Each of the six control surfaces on a survey drone needs a lever that turns a pushrod's pull into rotation. That makes 12,000 levers a year.

Taking the hinge axis as datum (y aft, z up, mm):

- The rod's clevis has a pin 1.5 across, in a slot 2.3 wide. The pin sits directly below the axis at z -18, so that throw is equal both ways. The rod comes from ahead.
- The surface offers a flat seat at z -3.7, 16 wide and 11 long, centred at y 9.5. It is foam, and gives by 0.2 when the screws are tightened.
- A plate on the far side sends two bosses through the surface, 9 apart across the width. They end at z -3.5, and have pilot holes for 2 mm tapping screws driven from below.
- The worst pull is 25 N, from a stalled servo at the end of its travel.
- Crews snap the clevis on and off to trim.
- Outdoors, with knocks from grass.

Small, numerous and repeatedly snapped on and off: that points to injection-moulded nylon, which is tough and springs back from a knock.

The base is 14 x 10 x 1.5 mm and covers both bosses, so the screws clamp nylon on nylon. The blade leans forward from it to bring the pin under the hinge axis. Around the pin it is 2 mm thick, which leaves 0.15 mm on each side in the clevis. Above the clevis it grows to 3.6 mm at the root. There, 25 N on a 13 mm lever gives about 7 MPa, far below what nylon carries.

The pin hole is 1.7 mm, with 1.75 mm of wall around it.

The mould parts through the middle of the blade and opens sideways. The pin hole is then cored without a slide, and the base has 0.6° of draft. The two 2.2 mm screw holes run across that direction, so they are drilled in a jig.

CAD program (CadQuery, mm):

```python
"""Horn."""

import cadquery as cq

HORN_R, HORN_SEAT, HORN_BASE, HORN_Y, HORN_PITCH, HORN_BLADE = 18, 3.5, (14, 10, 1.5), 9.5, 9, 2
HORN_ROOT = 3.6
HORN_NECK = 3.6
HORN_SCREW_HOLE = 2.2
CLEVIS_PIN = 1.5


def both_sides(half):
    return [*half, *((-x, y) for x, y in reversed(half))]


width, length, thick = HORN_BASE
foot = -HORN_SEAT - thick

base = (
    cq.Workplane("YZ")
    .center(HORN_Y, foot + thick / 2)
    .rect(length, thick)
    .extrude(width / 2, both=True, taper=0.6)
)

blade = (
    cq.Workplane("YZ")
    .polyline([(HORN_Y - length / 2 + 0.5, foot + 0.5), (HORN_Y + length / 2 - 0.5, foot + 0.5), (2.2, -HORN_R - 1.3), (-2.3, -HORN_R + 1.1)])
    .close()
    .extrude(HORN_ROOT / 2, both=True)
    .moveTo(0, -HORN_R)
    .circle(2.6)
    .extrude(HORN_ROOT / 2, both=True)
    .moveTo(0, -HORN_R)
    .circle(CLEVIS_PIN / 2 + 0.1)
    .extrude(HORN_ROOT, combine="cut", both=True)
)

front = (
    cq.Workplane("XZ")
    .polyline(both_sides([(width, 0), (width, foot), (HORN_ROOT / 2, foot), (HORN_BLADE / 2, HORN_NECK - HORN_R), (HORN_BLADE / 2, -2 * HORN_R)]))
    .close()
    .extrude(2 * HORN_Y, both=True)
)

screw_holes = (
    cq.Workplane("XY", origin=(0, HORN_Y, foot))
    .pushPoints([(-HORN_PITCH / 2, 0), (HORN_PITCH / 2, 0)])
    .circle(HORN_SCREW_HOLE / 2)
    .extrude(thick + 0.5, both=True)
)

result = base.union(blade).intersect(front).cut(screw_holes)
```
